- A pallet turner hangs from a carriage that runs along this horizontal member, so that the tool stays level with and without a load.
- All positions are from the front end.
- On top: a size 20 ball rail, 540 long, held by nine M5 screws at 60 pitch, the first at 30. A tapped strip, 12 x 6 mm, lies inside under the screws.
- At the ends: plates that hold a 555 mm cylinder and a 1 mm shim between them.
- Below: an arm, with straps round it at 199 and 360.
- Load: the carriage pulls up with 932 N anywhere from 177 to 457.
- Mass matters: the whole tool may weigh 50 kg.
- Forty are needed a year.

The worst place for the carriage is at 457 mm, 97 beyond the rear strap: 932 N x 0.097 m = 90 N m. A 35 x 35 x 2 mm tube in S355 takes that at about 40 MPa, even through a screw hole, and weighs 1.1 kg. A solid bar of that size would weigh over 5.

It is stock tube, sawn to 556 mm, which is the cylinder plus its shim. The flat top is wider than the 20 mm rail, and the flanks give the straps and end plates straight edges to weld to.

Two millimetres of wall would hold only two and a half turns of an M5 thread. The nine holes are therefore 5.5 mm clearance holes, through the top wall only, and the strip inside takes the threads.

The model, in build123d:

```python
"""Beam, drawn along z from its front end, its top toward +y. BEAM_FRONT, BEAM_REAR and the TOP_RAIL_X it carries count from a point 472 behind that end."""

from build123d import *

Y = (0, 1, 0)
UNDER = (Align.CENTER, Align.CENTER, Align.MAX)
CLEAR = {3: 3.4, 4: 4.5, 5: 5.5, 6: 6.6, 8: 9, 12: 13.5}
BEAM = (35, 35, 2)
BEAM_FRONT, BEAM_REAR = -472, 84
RAIL_PITCH = 60
TOP_RAIL_X, TOP_RAIL_L, TOP_RAIL_END = -192, 540, 20
TOP_RAIL_HOLES = [TOP_RAIL_END - TOP_RAIL_L / 2 + RAIL_PITCH * k for k in range(9)]
TOP_RAIL_SCREWS = [TOP_RAIL_X + x for x in TOP_RAIL_HOLES]


def tube_section(size):
    w, h, wall = size
    with BuildSketch() as section:
        RectangleRounded(w, h, 2 * wall)
        RectangleRounded(w - 2 * wall, h - 2 * wall, wall, mode=Mode.SUBTRACT)
    return section.sketch


BEAM_HOLES = [x - BEAM_FRONT for x in TOP_RAIL_SCREWS]

with BuildPart() as beam:
    extrude(tube_section(BEAM), amount=BEAM_REAR - BEAM_FRONT)
    with Locations(*[Plane((0, BEAM[1] / 2, z), z_dir=Y) for z in BEAM_HOLES]):
        Cylinder(CLEAR[5] / 2, 2 * BEAM[2], align=UNDER, mode=Mode.SUBTRACT)

result = beam.part
```
